In the stern of a small ABS boat, a bonded aluminium plate carries two drive-leg brackets. Beside each bracket the plate needs a prop down to the hull's bottom. Datum: the inside corner where bottom and transom would meet.

- Going forward from the corner, the bottom falls at 14.8°.
- The transom leans aft by 8° going up. The plate stands 4.8 mm in front of it, from 9 to 70 mm above the corner.
- The corner itself is rounded to a 9.5 mm radius.
- Bolt heads on one side and a moving steering rod on the other leave 20 mm of width.
- A grounding turns the plate with 37 N m at one bracket.
- Bilge water reaches it; 20 a year.

A flat gusset in the plane of the turning load does this with the least material. In ABS it can be solvent-cemented to the hull; epoxy holds it to the plate. It is routed from 10 mm sheet, which fits the 20 mm gap with room on both sides. A laser would melt and char ABS this thick, and the fumes contain hydrogen cyanide.

It meets the plate over 56.5 mm and the bottom over 91 mm. If it took all 37 N m alone, the edge stress at the plate would be 37,000 / (10 × 56.5² / 6) = 7 MPa, and at the bottom under 3 MPa. The plate's joint is the weaker one, so the knee uses nearly the plate's full height.

The rear lower corner is cut off, so the knee clears the hull's radius and seats on both faces. The toe is 8 mm high and the top 10 mm wide, which avoids feather edges.

The model, in build123d:

```python
"""Transom knee. Its x points aft and its y up, from the boat's origin; the inside corner of bottom and transom lies at x = 778.9, y = 85.8. Beside each leg bracket, it props the transom plate on the hull's bottom."""

import math
from build123d import *

THICK_PLATE = 4.76
WALL = 4.5
DECK_Z = 170
DECK = [(80, -1000, 185), (264, -820, 560), (383, -518, 1300), (430, -60, 3400), (393, 812, 165)]
SHEER_IN = 18
CHINE_Z, KEEL_Z = 82, 26
TRANSOM_RAKE = 8
BOTTOM = [(32, -600, 50), (80, -520, 150), (142, -370, 400), (176, -170, 600), (172, 570, 50)]
FLANGE_Z = DECK_Z - WALL
TRANSOM_Y = DECK[-1][1] - SHEER_IN  # at the flange's underside
KNEE_TOE_Y = 675
KNEE_ZS = (96, 152)
FLOOR_Z = KEEL_Z + WALL
FLOOR_T = 10


def tan(angle):
    return math.tan(math.radians(angle))


def facing(at, z_dir, x_dir=None):
    return Plane(at, z_dir=z_dir, x_dir=x_dir).location


def point(place, x=0, y=0, z=0):
    return (place * Pos(x, y, z)).position


def transom(x, z):
    """A place on the transom's outer face, with z pointing out of it and x to port."""
    return facing((x, TRANSOM_Y - (FLANGE_Z - WALL - z) * tan(TRANSOM_RAKE), z), (0, 1, -tan(TRANSOM_RAKE)), (1, 0, 0))


TRANSOM_T = WALL + THICK_PLATE

chine_z, keel = CHINE_Z + 0.85 * WALL, Vector(BOTTOM[-1][1], FLOOR_Z)
chine = Vector(transom(0, chine_z).position.Y - WALL / math.cos(math.radians(TRANSOM_RAKE)), chine_z)
toe, heel = (keel + (chine - keel) * (y - keel.X) / (chine.X - keel.X) for y in (KNEE_TOE_Y, chine.X - 16))
low, high = (Vector(*tuple(point(transom(0, z), z=-TRANSOM_T))[1:]) for z in KNEE_ZS)
with BuildPart() as knee:
    with BuildSketch():
        Polygon(toe, heel, low, high, high - Vector(10, 0), toe + Vector(0, 8), align=None)
    extrude(amount=FLOOR_T)

result = knee.part
```
